Behind an oven's chamber, a fan wheel draws air up from the heaters and blows it forward. We need the deck that separates suction below from pressure above.

Datum: the fan axis at the deck's upper face, x across, y backward, z up.

- Side walls at x = ±300, liner back at y = 138, back of the removable front plate at y = -111.
- An angle on each wall supports that plate. Its face covers x = 265 to 300, and its leg, 1 mm thick, runs 20 mm back along the wall.
- The front plate also needs two M4 fixings here, at x = ±100, z = -12. Its air slots begin at z = 17.
- An inlet bell is screwed on from below: flange 212 across, four M4 at radius 98 on the diagonals, its upward curve starting at radius 77.
- The wheel, 180 across, turns 8 mm above the deck; a sheet scroll stands round it.

Pressure difference up to 200 Pa, moist air at 200 °C. Screws are reached from the front and below only. Build rate: 600 a year.

The load is small: 0.598 x 0.249 m x 200 Pa = 30 N, plus scroll and bell. A 1.0 mm sheet of 304 carries it if its long edges are stiffened, so I laser-cut it and bend a 24 mm lip down at front and back.

The rear lip is welded to the liner's back. The front lip backs the removable plate and has two holes for its fixings. Turned up instead, it would cover the lowest 6 mm of the plate's air slots.

The deck is 598 wide, the distance between the legs of the two wall angles. Both lips stop at x = ±264, so the front one ends 1 mm short of the angles' faces.

The round opening is 156 across, 1 mm outside the start of the bell's curve, so the bell's flange lies flat.

All six screw holes are 5.4 mm for self-clinching M4 nuts, as nobody can hold a loose nut there. The bell's nuts sit outside the wheel's rim, about 4 mm clear.

CAD program (OpenSCAD, mm):

```openscad
// Inlet deck, drawn upside down: z points down from its upper face and y to the front.
// The origin is the middle of the sheet, 13.5 mm behind the fan axis.

$fn = 96;

INOX = 1.0;
CLINCH_4 = 5.4;  // hole
ROOM_W = 600;
ROOM_D = 500;
LINER_D = 750;
DUCT_ANGLE = 35;
FAN_DECK_LIP = 24;
FAN_DECK_GRID = 200;
FAN_Y = 612;
BELL_BORE = 124;
BELL_R = 15;
BELL_SCREW_R = 98;
BELL_SCREW_COUNT = 4;

DECK_W = ROOM_W - 2 * INOX;
DECK_D = LINER_D - ROOM_D - INOX;
BELL_Y = (ROOM_D + INOX + LINER_D) / 2 - FAN_Y;


function arc(centre, r, from, to, n = 24) =
    [for (i = [0 : n]) let (a = from + (to - from) * i / n) centre + r * [cos(a), sin(a)]];


module drill(d, reach = 16) {
    cylinder(d = d, h = 2 * reach, center = true);
}


// The section of a flange bent up at inside radius t, with a tail that laps into the sheet.
module strip(high, t) {
    polygon(concat(
        [[-t, 0]],
        arc([0, 2 * t], 2 * t, -90, 0),
        [[2 * t, high], [t, high]],
        arc([0, 2 * t], t, 0, -90),
        [[-t, t]]
    ));
}


// A sheet w x h overall on z = 0, with flanges of height lip bent up at radius t
// along the top and bottom; they stop inset short of the ends.
module pan(w, h, t, lip, inset) {
    deep = h - 4 * t;
    translate([-w / 2, -deep / 2, 0])
        cube([w, deep, t]);
    for (side = [0, 1])
        mirror([0, side, 0])
            translate([0, deep / 2, 0])
                rotate([90, 0, 90])
                    linear_extrude(w - 2 * inset, center = true)
                        strip(lip, t);
}


difference() {
    pan(DECK_W, DECK_D, INOX, FAN_DECK_LIP, DUCT_ANGLE);

    // Bell opening and its screws
    translate([0, BELL_Y, 0]) {
        drill(BELL_BORE + 2 * (BELL_R + INOX), $fn = 192);
        for (k = [0 : BELL_SCREW_COUNT - 1])
            rotate(45 + 360 * k / BELL_SCREW_COUNT)
                translate([BELL_SCREW_R, 0, 0])
                    drill(CLINCH_4);
    }

    // The front plate's screws, through the front lip
    for (x = [-1, 1] * FAN_DECK_GRID / 2)
        translate([x, DECK_D / 2, FAN_DECK_LIP / 2])
            rotate([90, 0, 0])
                drill(CLINCH_4);
}
```
